At the elbow end of a robot's upper arm, an iron casting has a round opening that must be shut against wood dust and opened for service. The opening is 160 mm H7 in a machined flat face, 220 mm across. Between diameters 160 and 210 the iron is 28 mm deep. A 62 mm cable hose passes in front, with its surface 75 mm from the face, and may swing against whatever is there. There is no oil and no pressure behind it, but the cover travels with the arm, so weight counts. 60 a year.

It only has to keep dust out and stay light, so I turn it from a slice of 6061 bar. At 60 a year a casting pattern for such a plain disc wouldn't pay. It weighs about 1.1 kg; steel would be nearly three times that.

The disc is 216 mm across and 14 thick, which covers the face without overhanging it. A spigot of 159.8 mm, 5 mm long, centres it in the opening with 0.2 mm of play, so it comes out by hand. The middle carries nothing. Left solid, it would be 19 mm of aluminium and the cover would weigh 1.6 kg, which is too heavy for a dust cover. So it has a recess 140 mm across and 12 mm deep, turned from the spigot's side: that leaves 7 mm and takes off 0.5 kg, nearly a third.

Ten M6 screws on a 190 mm circle stand 59 mm apart and land in the deep iron. Their heads are sunk 8 mm and lie below the surface, and the outer edge has a 6 mm radius, so a swinging hose finds nothing to catch on.

CAD program (CadQuery, mm):

```python
"""Link cover."""

import cadquery as cq

LINK_COVER_D, LINK_COVER_T, LINK_PORT_D = 216, 14, 160
SPIGOT_L = 5
LINK_COVER_RECESS = (140, 12)  # diameter, and depth from the spigot's end; it saves weight
CLEARANCE = {3: 3.4, 4: 4.5, 5: 5.5, 6: 6.6, 8: 9, 10: 11, 12: 13.5, 16: 17.5, 20: 22, 24: 26}
COUNTERBORE = {4: 8, 5: 10, 6: 11, 8: 15, 10: 18, 12: 20, 16: 26, 24: 48}

BOLT_D, BOLT_CIRCLE_D, BOLT_COUNT, BOLT_GRIP = 6, 190, 10, 6

spigot = (
    cq.Workplane("XY")
    .circle((LINK_PORT_D - 0.2) / 2)
    .extrude(-SPIGOT_L)
    .faces("<Z")
    .edges()
    .chamfer(1)
)

recess = (
    cq.Workplane("XY", origin=(0, 0, -SPIGOT_L))
    .circle(LINK_COVER_RECESS[0] / 2)
    .extrude(LINK_COVER_RECESS[1])
)

cover = (
    cq.Workplane("XY")
    .circle(LINK_COVER_D / 2)
    .extrude(LINK_COVER_T)
    .faces(">Z")
    .edges()
    .fillet(6)
    .union(spigot)
    .cut(recess)
)

# clearance holes and seats for the screw heads
cover = (
    cover.faces(">Z")
    .workplane(origin=(0, 0, LINK_COVER_T))
    .polarArray(BOLT_CIRCLE_D / 2, 0, 360, BOLT_COUNT)
    .cboreHole(CLEARANCE[BOLT_D], COUNTERBORE[BOLT_D], LINK_COVER_T - BOLT_GRIP)
)

result = cover
```
